A robot carries decontamination liquid in a small upright pressure tank. This is the tank's wall; floor and top are separate pieces of stainless steel.

Heights are from the floor, angles counter-clockwise from the vehicle's front, seen from above.
- Top: has a round spigot of 182.8 mm that reaches 6 mm into the wall.
- Three threaded ports with 20.8 mm spigots: the outlet at 180°, 41 mm up; a rinsing port at −85°, 74 mm up; an air port at 170°, 511 mm up.
- Contents: 12 litres or more.
- Pressure: 3 bar.
- All joints must be tight for good.
- Liquid: water with cleaning agents. The outside is hosed and wiped.
- Number: 5 a year.

The top's spigot sets the inside at 183 mm. The height follows from the air port: its hole ends at 521.5 mm, and above it the wall needs room for the spigot and the weld. At 541 mm the shell holds π/4 × 1.83² × 5.41 = 14.2 litres.

Three bar asks little of it. With a 1.5 mm wall the hoop stress is 0.3 × 183 / (2 × 1.5) = 18 MPa. Even three times that at the edge of a port is only 55 MPa. The thickness is there for welding and for knocks.

Stainless 304 stands the liquid and welds to floor, top and ports without a change of metal.

For five a year a flat blank is cut by laser, rolled and welded along one seam. The three port holes are 21 mm, 0.2 mm over the spigots, so the ports locate themselves for welding.

The model, in build123d:

```python
"""Tank shell."""

import math
from types import SimpleNamespace as Sizes
from build123d import *

def polar(radius, angle, centre=(0, 0)):
    return centre[0] + radius * math.cos(math.radians(angle)), centre[1] + radius * math.sin(math.radians(angle))


def bolt_circle(d, count, start=0, centre=(0, 0)):
    return [polar(d / 2, start + 360 * k / count, centre) for k in range(count)]


TANK = Sizes(bar=3, x=-330, d=186, wall=1.5, floor=8, height=541, hoops=(208, 292, 376), hoop=5, band_z=124, band=2, screws=bolt_circle(206, 3, 60), outlet=41, capped=((-85, 74), (170, 511)), port=21, grip=401, guys=((-28, 212), (-155, 174)), crown=22, neck=50, filler=30)


def holes(points, face, d, depth):
    """Holes into the face that looks toward `face`."""
    with Locations(*[Plane(p, z_dir=face) for p in points]):
        Cylinder(d / 2, depth, align=(Align.CENTER, Align.CENTER, Align.MAX), mode=Mode.SUBTRACT)


TANK_PORTS = [(180, TANK.outlet), *TANK.capped]

s = TANK
with BuildPart() as shell:
    with BuildSketch():
        Circle(s.d / 2)
        Circle(s.d / 2 - s.wall, mode=Mode.SUBTRACT)
    extrude(amount=s.height)
    for angle, z in TANK_PORTS:
        holes([(*polar(s.d / 2, angle), z)], (*polar(1, angle), 0), s.port, 6)

result = shell.part
```
